At the front of a compact air cylinder, this part guides an 11.96 mm rod, closes the pressure chamber and stops the piston. Positions run inward from its face on the retaining ring. The housing has a 26 mm seat to 2.65 mm, then a 30 degree cone down to a 25 mm bore; a 1.8 mm air drilling enters the bore at 7.7 mm and must stay open when the piston stops at 7.5 mm. The piston's stop face is 18 mm across. In front, the ring leaves about 17 mm clear while it is squeezed in, and the housing ends 3.3 mm ahead of the datum. It carries a 12 x 16 x 2.8 rod lip seal and a 22.5 x 1.5 O-ring. Stop blows reach 3.5 kN and air 10 bar, 15 at proof. The yearly need is 5,000, greased at assembly.

The rod needs as long a guide as the space allows, so a 15 mm nose reaches 2.8 mm forward through the retaining ring. That makes the guide 10.3 mm long overall, seal groove included. The part is turned from 6061-T6, with the bore, both seats and both seal grooves cut in one chucking so that they run true. Hard anodising gives the rod a hard face, and the bore is 12 H7 once coated, 0.04 mm over the rod.

The flange is 2.4 mm thick and leaves 0.25 mm of end play, which lets the ring spring into its groove. The O-ring groove is 22.7 mm in diameter, so the 1.5 mm cord is squeezed by 0.35 mm. The stop face stands 0.6 mm proud of the rim, and air from the drilling passes round it. Its contact ring of about 130 mm² takes the blow at 3,500 / 130 = 27 MPa.

CAD program (CadQuery, mm):

```python
"""Collar."""

from math import radians, tan
import cadquery as cq

BORE = 25
EDGE = 0.3  # chamfer on turned edges
LEAD_ANGLE = 30  # cone behind the flange, to match the housing's
LEAD = 1 / tan(radians(LEAD_ANGLE))  # its length for each mm of radius
SEAT_D = 26
COLLAR_LENGTH = 7.5
COLLAR_FLANGE = 2.4
COLLAR_PLAY = 0.08  # on diameter, in seat and bore
COLLAR_RELIEF = 0.6  # air from the front port passes here
NOSE_D = 15
NOSE_LENGTH = 2.8
NOSE_R = 0.4
GUIDE_D = 12  # H7 once coated; the greased rod runs directly in it
STOP_D = 18  # raised stop faces of collar and piston
GASKET_GROOVE_AT = 3.9
GASKET_GROOVE_W = 2
GASKET_GROOVE_D = 22.7
ROD_GROOVE_AT = 1.8
ROD_GROOVE_W = 3.2
ROD_GROOVE_D = 16


def half_section(*points):
    """Half the section of a round shape on the X axis, from corners (x, diameter)."""
    return cq.Workplane("XY").polyline([(x, d / 2) for x, d in points]).close()


flange_d, spigot_d = SEAT_D - COLLAR_PLAY, BORE - COLLAR_PLAY
rim_end = COLLAR_LENGTH - COLLAR_RELIEF
collar = half_section(
    (-NOSE_LENGTH, GUIDE_D + 2 * EDGE), (-NOSE_LENGTH, NOSE_D - 2 * EDGE), (EDGE - NOSE_LENGTH, NOSE_D), (0, NOSE_D),
    (0, flange_d), (COLLAR_FLANGE, flange_d), (COLLAR_FLANGE + (flange_d - spigot_d) / 2 * LEAD, spigot_d),
    (rim_end - EDGE, spigot_d), (rim_end, spigot_d - 2 * EDGE), (rim_end, STOP_D + 2 * COLLAR_RELIEF), (COLLAR_LENGTH, STOP_D),
    (COLLAR_LENGTH, GUIDE_D + 2 * EDGE), (COLLAR_LENGTH - EDGE, GUIDE_D), (EDGE - NOSE_LENGTH, GUIDE_D),
).revolve(360, (0, 0, 0), (1, 0, 0))
collar = collar.edges(
    cq.selectors.BoxSelector((-0.1, -NOSE_D, -NOSE_D / 2 - 0.1), (0.1, NOSE_D, NOSE_D / 2 + 0.1), boundingbox=True)
).fillet(NOSE_R)
collar = collar.cut(
    cq.Workplane("YZ", origin=(ROD_GROOVE_AT, 0, 0)).circle(ROD_GROOVE_D / 2).extrude(ROD_GROOVE_W)
)
collar = collar.cut(
    cq.Workplane("YZ", origin=(GASKET_GROOVE_AT, 0, 0))
    .circle(SEAT_D / 2)
    .circle(GASKET_GROOVE_D / 2)
    .extrude(GASKET_GROOVE_W)
)

result = collar
```
